Above a toy vehicle's gear motor lies a shelf that carries a taped-on cell holder, 57.5 x 31.5 mm, and closes the motor bay. All positions run forward from the rear axle. Side panels 35 mm apart have 8 x 2.46 mm slots at -6 and 44.5 mm; the motor's 2.5 mm plate comes up from below with 10.1 mm tabs at -2 and 20.6 mm, 10.65 mm right of the middle. The front panel, 2.5 mm thick, leans on the shelf's front edge at 57 mm with 15 N and has a 2.5 mm hole on the centreline at the shelf's mid-height, where its top must be kept from falling forward. Two 1.1 mm leads, already soldered at both ends, pass from the holder to motor tags at 49 mm, 11 mm left of the middle. A hand on the roof makes the motor plate push up with 38 N. Yearly need: 20,000.

Two things shape this shelf beyond its tabs: leads that cannot be threaded, and a panel to be held at a thin edge. It is laser cut from 2.5 mm plywood, 72 x 35 mm, or 40 mm wide over the side tabs.

The front left corner is cut away by 6.5 x 9 mm. The notch is open to both edges, so the soldered leads slip in sideways as the shelf goes down.

For the front panel, a slot 1.6 mm wide and 10.5 mm long runs in from the front edge. A 2.3 x 12 mm screw cuts its own thread in the slot's walls. That grip is weak, but the 15 N presses the panel against the edge, so the screw only keeps it there.

The motor plate's shoulders push on the underside beside their 10 x 2.46 mm slots. Four side tabs, 8.1 mm wide and slit to spring, pass the load to the sides.

CAD program (CadQuery, mm):

```python
"""Deck."""

import cadquery as cq

PLY = 2.5  # the batch's measured thickness, which every slot follows
GRIP = 0.1  # a tab is this much wider than its slot or notch; the kerf is set for it on a test comb
SLOT = PLY - 0.04  # a slot is a little narrower than the sheet
LEAD_IN = 0.3
TAB = 8  # split tab at the side panels
SLIT = 0.3  # relief slits let tabs and notches yield
SPLIT_PITCH, SPLIT_ROOT, SPLIT_HOOK = 2.8, 2, 1.8  # the two L-shaped slits of a split tab
BODY_WIDTH = 40
INNER_WIDTH = BODY_WIDTH - 2 * PLY
NOSE_X = 59.5
SHELF_TAB_X = (-6, 44.5)  # the rear pair is behind the wheels
SHELF_REAR_X, SHELF_FRONT_X = -15, NOSE_X - PLY
LEAD_NOTCH = (6.5, 9)  # way for the leads at the deck's front left corner
CHEEK_TAB_X = (-2, 20.6)
CHEEK_TAB = 10
PANEL_SCREW_LENGTH = 12  # four diameters of it are in the wood
SCREW_SLOT = (PANEL_SCREW_LENGTH - PLY + 1, 1.6)  # pilot in the deck's edge, as wide as the screw's core; the front panel's 15 N does not pull on it
BOX_WIDTH = 18.8


def tab_pair():
    """A strip across the deck whose two ends are tabs with lead-in corners."""
    return (
        cq.Workplane("XY")
        .rect(TAB + GRIP, BODY_WIDTH)
        .extrude(PLY)
        .edges("|Z")
        .chamfer(LEAD_IN)
    )


def tab_slits():
    """The two L-shaped slits that make a tab springy."""
    corner = (SPLIT_PITCH / 2 - SLIT / 2, -SPLIT_ROOT)
    return (
        cq.Workplane("XY")
        .moveTo(*corner)
        .rect(SLIT, SPLIT_ROOT + PLY, centered=False)
        .extrude(PLY)
        .moveTo(*corner)
        .rect(SPLIT_HOOK, SLIT, centered=False)
        .extrude(PLY)
        .mirror("YZ", union=True)
    )


def shelf():
    """The outline with its four split tabs and the motor plate's slots."""
    body = (
        cq.Workplane("XY")
        .moveTo(SHELF_REAR_X, -INNER_WIDTH / 2)
        .rect(SHELF_FRONT_X - SHELF_REAR_X, INNER_WIDTH, centered=False)
        .extrude(PLY)
    )
    for x in SHELF_TAB_X:
        slits = tab_slits().translate((x, INNER_WIDTH / 2, 0))
        body = body.union(tab_pair().translate((x, 0, 0))).cut(slits).cut(slits.mirror("XZ"))
    cheek_slots = (
        cq.Workplane("XY")
        .pushPoints([(x, -(BOX_WIDTH + PLY) / 2) for x in CHEEK_TAB_X])
        .rect(CHEEK_TAB, SLOT)
        .extrude(PLY)
    )
    return body.cut(cheek_slots)


screw_slot = (
    cq.Workplane("XY")
    .center(SHELF_FRONT_X, 0)
    .rect(2 * SCREW_SLOT[0], SCREW_SLOT[1])
    .extrude(PLY)
)
lead_notch = (
    cq.Workplane("XY")
    .center(SHELF_FRONT_X, INNER_WIDTH / 2)
    .rect(2 * LEAD_NOTCH[0], 2 * LEAD_NOTCH[1])
    .extrude(PLY)
    .edges("|Z")
    .fillet(1)
)

result = shelf().cut(screw_slot).cut(lead_notch)
```
